Design the bottom of the gantry's main electrical cabinet. Its outline is 1660 by 380, and the 2 mm walls stand on its edge. Count x and y from the front left corner.

The cabinet weighs about 200 kg complete and sits on three brackets, each 80 wide, at x = 140, 830 and 1520. Each has M8 threads at y = 75 and 315. A cable tray, open at the top, runs below the brackets from the cabinet's left end to x = 1560, between y = 75 and 275. All cables come up from it through two split grommets, made for openings of 210 x 70 with 30 corners. Drives stand along the left half, mains and safety gear on the right. Dust must stay out. We build 30 a year.

This is a flat laser-cut sheet, 1660 x 380, in DC01, with 2 mm corner radii. I make it 3 mm thick because it hands the cabinet's weight to the brackets. Six 9 mm holes match their threads.

The free choice is where the cables enter. Both openings are centred at y = 230, so they span 195 to 265 and lie wholly over the tray. In x they are centred at 380 and 1150, one for each half of the switchgear. They run from 275 to 485 and from 1045 to 1255, well clear of the brackets, so cables drop straight into the tray.

The walls are welded on round the edge, which stiffens the sheet and seals it.

CAD program (CadQuery, mm):

```python
"""Main floor."""

import cadquery as cq

CLEAR = {4: 4.5, 5: 5.5, 6: 6.6, 8: 9, 10: 11, 12: 13.5, 16: 17.5, 20: 22}


def grid(us, vs):
    return [(u, v) for u in us for v in vs]


BRACKET_X = (-2150, -1680, -1200, -200, 550, 1240, 1930)
BRACKET_SCREWS = (700, 770, 940)
MAIN_CABINET = (1660, 380, 860)
MAIN_X = 410
CABINET_Y = 625
CABINET_PLATE = 3
CABINET_PORT = (210, 70, 30)
MAIN_PORTS = grid((380, 1150), [230])


def floor_screws(size, left):
    return grid([x - left for x in BRACKET_X if left < x < left + size[0]], [y - CABINET_Y for y in BRACKET_SCREWS[::2]])


def cabinet_plate(size):
    return cq.Workplane("XY").box(size[0], size[1], CABINET_PLATE, centered=False).edges("|Z").fillet(2)


size = MAIN_CABINET
left = MAIN_X

ports = (
    cq.Workplane("XY")
    .pushPoints(MAIN_PORTS)
    .box(CABINET_PORT[0], CABINET_PORT[1], CABINET_PLATE, centered=(True, True, False))
    .edges("|Z")
    .fillet(CABINET_PORT[2])
)

result = (
    cabinet_plate(size)
    .faces(">Z")
    .workplane(origin=(0, 0, 0))
    .pushPoints(floor_screws(size, left))
    .hole(CLEAR[8])
    .cut(ports)
)
```
